The camera of a drone hangs on four rubber balls so that rotor vibration does not reach the picture. This piece rests on the balls and carries the camera from above.

Places are (x, y) from the camera's pan axis, y aft. The balls stand at (±16.5, -11) and (±16.5, 17). Each buttons into a 5 mm hole and grips material about 1.5 mm thick. Four M2.5 screws at (±18.3, -1.5) and (±18.3, 7.5) hold the camera's shoe. A socket of 16 x 6 mm lies below at (0, 16.5), with leads coming from aft, and should stay open from above.

Everything hanging here sways 1.5 mm any way. It must clear a round opening 73 mm across, centred at (0, 14), and posts 6.6 mm across at (±26.5, 0) and (±28, 18).

The load is 0.2 kg at 10 g on a hard landing, 20 N. Quantity: 100 a year.

All the interfaces lie in one plane, so a flat plate will do. I cut it by laser from 1.52 mm 6061 sheet, which suits the balls' grooves and needs no tool.

It is 43 mm wide. That leaves 1.7 mm to the nearest posts, just over the 1.5 mm of sway. Front to back it measures 37 mm. A sharp front corner would lie 36.5 mm from the opening's centre and touch its edge. With 4.5 mm corners the plate reaches 34.7 mm, and still clears when it sways.

A notch 21 mm wide and 27 mm deep, open aft, leaves the socket and its leads free. Two legs 11 mm wide remain. Each takes 5 N at two screws, 9.5 mm from the nearest ball at the front: 47.5 N mm over 8.1 x 1.52² / 6 gives 15 MPa beside a screw hole. The sheet is strong enough.

The model, in FreeCAD:

```python
"""Camera plate. The camera's pan axis stands at x = 0, y = 30 here, and z = 0 is the face that rests on the balls."""

import FreeCAD as App
import Part
from FreeCAD import Vector

SHOE_SCREWS = [(x, y) for y in (28.5, 37.5) for x in (-18.3, 18.3)]
BALL_NECK = 5
BALLS = [(x, y) for y in (19, 47) for x in (-16.5, 16.5)]
PLATE_W = 43
PLATE_Y = (14.5, 51.5)
PLATE_NOTCH = (21, 27)
PLATE_T = 1.52


def bore(d, start, end, at):
    return [Part.makeCylinder(d / 2, end - start, Vector(x, y, start)) for x, y in at]


def block(xs, ys, zs, r):
    height = zs[1] - zs[0]
    box = Part.makeBox(xs[1] - xs[0], ys[1] - ys[0], height, Vector(xs[0], ys[0], zs[0]))
    uprights = [e for e in box.Edges if e.BoundBox.ZLength > height / 2]
    return box.makeFillet(r, uprights)


plate = block((-PLATE_W / 2, PLATE_W / 2), PLATE_Y, (0, PLATE_T), r=4.5)
notch = block(
    (-PLATE_NOTCH[0] / 2, PLATE_NOTCH[0] / 2),
    (PLATE_Y[1] - PLATE_NOTCH[1], PLATE_Y[1] + PLATE_NOTCH[1]),
    (0, PLATE_T),
    r=3,
)
holes = bore(2.9, 0, PLATE_T, SHOE_SCREWS) + bore(BALL_NECK, 0, PLATE_T, BALLS)

result = plate.cut([notch] + holes)
Part.show(result)
```
